Three thin leads enter the hollow shaft of a drone camera's pitch motor from outside and make a right-angled turn there. They need a cover that guards them and also takes the heads of the motor's screws.

Datum: the pitch axis, on the outer face of the yoke's arm. That arm is a 3 mm plate, 20 mm wide, with a 7 mm hole on the axis and four 2.4 mm holes on a 14 mm circle, at 45 degrees to the arm's length. The motor's M2 threads lie directly behind it. The screws are countersunk M2 x 10 and should enter the motor by 2 to 3 mm.

The leads are 1.1, 1.1 and 0.8 mm thick. They come flat along the arm, together 3.3 mm wide, from one side only.

The cover moves with the gimbal, so keep it light and free of edges that snag. 100 a year, outdoors in dry weather.

The screws set the height: 10 mm of screw, less 3 mm of yoke and 2.5 mm in the motor, leaves 4.5 mm for the cap. It is round, so I turn it from 6061 and add the lead slot and screw holes afterwards.

The diameter is 20 mm, the width of the arm, so the cap ends flush with its sides. At 22 mm it would stand 1 mm over each side, with a sharp lower edge that can snag. A countersunk head on the 14 mm circle reaches out to 9.3 mm radius, and the flat top ends at 9.5 mm, where a 0.5 mm chamfer takes off the edge. So every head seats fully. A 1.2 mm chamfer would end the flat top at 8.8 mm and cut into the seats.

Inside, a 9 mm pocket, 3.2 mm deep, gives the leads room to turn into the shaft. It leaves a 1.3 mm roof, and 1.3 mm between pocket and screw holes.

The leads come in through a slot 4 mm wide and 2 mm high in the underside. It runs out midway between two screws, with 1.7 mm of metal to either hole.

The part in OpenSCAD (millimetres):

```openscad
// Pitch cap. Covers the pitch motor's leads and takes its screws.

$fn = 96;

CLEAR_2 = 2.4;
GM_PCD = 14;
PITCH_CAP_D = 20;
PITCH_CAP_H = 4.5;
PITCH_CAP_ROOM = 9;
PITCH_CAP_SLOT = [4, 2];
eps = 0.01;

// ISO 10642 seat; the origin lies on the face, Z pointing out.
module countersink(size) {
    r = 1.12 * size + 0.05;
    rotate_extrude()
        polygon([[0, 0.5], [r, 0.5], [r, 0], [0, -r]]);
}

module gm_screws() {
    for (a = [45 : 90 : 315])
        rotate([0, 0, a])
            translate([GM_PCD / 2, 0, 0])
                children();
}

difference() {
    rotate_extrude()
        polygon([
            [0, 0],
            [PITCH_CAP_D / 2, 0],
            [PITCH_CAP_D / 2, PITCH_CAP_H - 0.5],
            [PITCH_CAP_D / 2 - 0.5, PITCH_CAP_H],
            [0, PITCH_CAP_H]
        ]);

    translate([0, 0, -eps])
        cylinder(d = PITCH_CAP_ROOM, h = PITCH_CAP_H - 1.3 + eps);

    gm_screws() {
        translate([0, 0, -eps])
            cylinder(d = CLEAR_2, h = PITCH_CAP_H + 2 * eps);
        translate([0, 0, PITCH_CAP_H])
            countersink(2);
    }

    // way of the leads
    translate([-PITCH_CAP_SLOT[0] / 2, 0, -eps])
        cube([PITCH_CAP_SLOT[0], PITCH_CAP_D, PITCH_CAP_SLOT[1] + eps]);
}
```
